As the frame of a small robot's face, this part holds a 40 × 19.6 mm window in front, a 33 × 16.8 mm display with a 30 × 14.4 mm picture behind it, and a camera of 2.6 mm with a 3.4 mm trim ring, centred on the window's top edge. It closes the head's front opening, measured over the shells' outside 48 mm wide and reaching 13.8 mm above and 14.1 mm below the face's centre, where the shells are 1.1 mm thick; the lower shell is in place first and the upper one comes down last. Each shell has two ribs to hold it, 0.95 mm thick with their front 0.55 mm behind the opening's edge, 6.5 to 11.5 mm to either side, starting 11.6 mm from the centre; it sees fingers and knocks indoors, and 50,000 are needed a year.

No screw may land on a face, and the order of closing offers a better way. Four hooks reach behind the shells' ribs by 0.7 mm. The frame slides down behind the lower pair, and the upper shell then drops its ribs in front of the upper hooks. Nothing has to bend, so the hooks can be stout, about 0.9 mm thick, and cannot spring open.

A plate 0.5 mm deep enters the opening with 0.15 mm of play and centres the frame. The visible rim is 1.55 mm deep and rounds off towards the front.

The window lies in a recess 1.05 mm deep with 0.05 mm of play round it. Behind it a 30.4 × 15.2 mm opening clears the picture and leaves a ledge to bond the display to. A stepped hole takes the camera and its ring.

PC-ABS is tough enough for knocks and is injection moulded. Two slides free the hooks, and the gate sits on the side near the back face.

CAD program (CadQuery, mm):

```python
"""Bezel. It looks along +x, with z up; the face's centre is at y = 0, z = 62.2, and the opening's edge at x = 22.6."""

import math
import cadquery as cq

WALL = 1.1
SKIN_DRAFT = 1.5
FACE_X = 22.6
BEZEL = ((22.6, 24, 14.1, 13.8, 3.8), (23.3, 23.7, 13.8, 13.5, 3.8), (23.8, 23.1, 13.2, 12.9, 3.8), (24.05, 22.2, 12.3, 12, 3.9), (24.15, 21.1, 11.2, 11, 4))
FACE_Z = 62.2
WINDOW_W = 40
WINDOW_H = 19.6
WINDOW_N = 4.2
WINDOW_X = 23.1
CAMERA_Z, SURROUND_D, LENS_D = FACE_Z + WINDOW_H / 2, 3.4, 2.6
PLATE_X = 22.1
DISPLAY_W = 33
DISPLAY_H = 16.8
MOUTH_RIB_X, MOUTH_RIB_Y, MOUTH_RIB_IN = (21.1, 22.05), (6.5, 11.5), 11.6


def arch(x, half, reach, n):
    """Half a superellipse across x, from y = half over the reach up (or down, if negative) to y = -half. n: 2 an ellipse, 5 nearly square. It leans in from the middle by the draft."""
    lean = math.tan(math.radians(SKIN_DRAFT)) * abs(reach)
    rays = [(math.cos(k * math.pi / 16), math.sin(k * math.pi / 16)) for k in range(17)]
    unit = [(c / (r := (abs(c) ** n + abs(s) ** n) ** (1 / n)), s / r) for c, s in rays]
    points = [cq.Vector(x, (half - lean * v) * u, FACE_Z + reach * v) for u, v in unit]
    ways = [cq.Vector(0, -lean, way * reach).normalized() * (abs(reach) * math.pi / 16) for way in (1, -1)]
    return cq.Edge.makeSpline(points, tangents=ways, parameters=list(range(17)), scale=False)


def squircle(x, half, low, high, n):
    return cq.Wire.assembleEdges([arch(x, half, -low, n), arch(x, half, high, n)])


def even(rows, count=24):
    """Rows at even steps, on curves that pass through the given ones and never overshoot them."""
    steps = [math.hypot(b[0] - a[0], max(abs(v - u) for u, v in zip(a[1:4], b[1:4]))) for a, b in zip(rows, rows[1:])]
    rates = [[(v - u) / h for u, v in zip(a, b)] for a, b, h in zip(rows, rows[1:], steps)]
    slopes = [rates[0], *([2 * p * q / (p + q) if p * q > 0 else 0 for p, q in zip(a, b)] for a, b in zip(rates, rates[1:])), rates[-1]]
    out = []
    for i in range(count):
        s, k = i * sum(steps) / (count - 1), 0
        while k < len(steps) - 1 and s > steps[k]:
            s, k = s - steps[k], k + 1
        t, h = s / steps[k], steps[k]
        out.append([(1 + 2 * t) * (1 - t) ** 2 * a + t * (1 - t) ** 2 * h * p + t * t * (3 - 2 * t) * b + t * t * (t - 1) * h * q for a, b, p, q in zip(rows[k], rows[k + 1], slopes[k], slopes[k + 1])])
    return out


def skin(rows):
    """A smooth solid through rows (place along x, half width, reach down, reach up, fullness)."""
    return cq.Solid.makeLoft([squircle(*row) for row in even(rows)])


def plate(outline, thickness):
    return cq.Workplane(obj=cq.Solid.extrudeLinear(outline, [], cq.Vector(thickness, 0, 0)))


_, half, low, high, n = BEZEL[0]
inner = squircle(PLATE_X, half - WALL - 0.15, low - WALL - 0.15, high - WALL - 0.15, n)
bezel = cq.Workplane(obj=skin(BEZEL)).union(plate(inner, FACE_X - PLATE_X))

# hooks behind the shells' ribs
corners = ((PLATE_X, -1), (MOUTH_RIB_X[0] - 1, -1), (MOUTH_RIB_X[0] - 1, 0.7), (MOUTH_RIB_X[0] - 0.04, 0.7), (MOUTH_RIB_X[0] - 0.04, -0.08), (PLATE_X, -0.08))
for y in (MOUTH_RIB_Y[1], -MOUTH_RIB_Y[0]):
    for way in (1, -1):
        hook = (
            cq.Workplane("XZ", origin=(0, y, FACE_Z))
            .polyline([(x, way * (MOUTH_RIB_IN + h)) for x, h in corners])
            .close()
            .extrude(MOUTH_RIB_Y[1] - MOUTH_RIB_Y[0])
        )
        bezel = bezel.union(hook)

window = squircle(WINDOW_X, WINDOW_W / 2 + 0.05, WINDOW_H / 2 + 0.05, WINDOW_H / 2 + 0.05, WINDOW_N)
display = (
    cq.Workplane("YZ", origin=(21, 0, FACE_Z))
    .rect(DISPLAY_W - 2.6, DISPLAY_H - 1.6)
    .extrude(25 - 21)
    .edges("|X")
    .fillet(0.8)
)
surround = cq.Workplane("YZ", origin=(WINDOW_X, 0, CAMERA_Z)).circle((SURROUND_D + 0.06) / 2).extrude(25 - WINDOW_X)
lens = cq.Workplane("YZ", origin=(21, 0, CAMERA_Z)).circle((LENS_D + 0.05) / 2).extrude(WINDOW_X - 21)

result = bezel.cut(plate(window, 2)).cut(display).cut(surround).cut(lens)
```
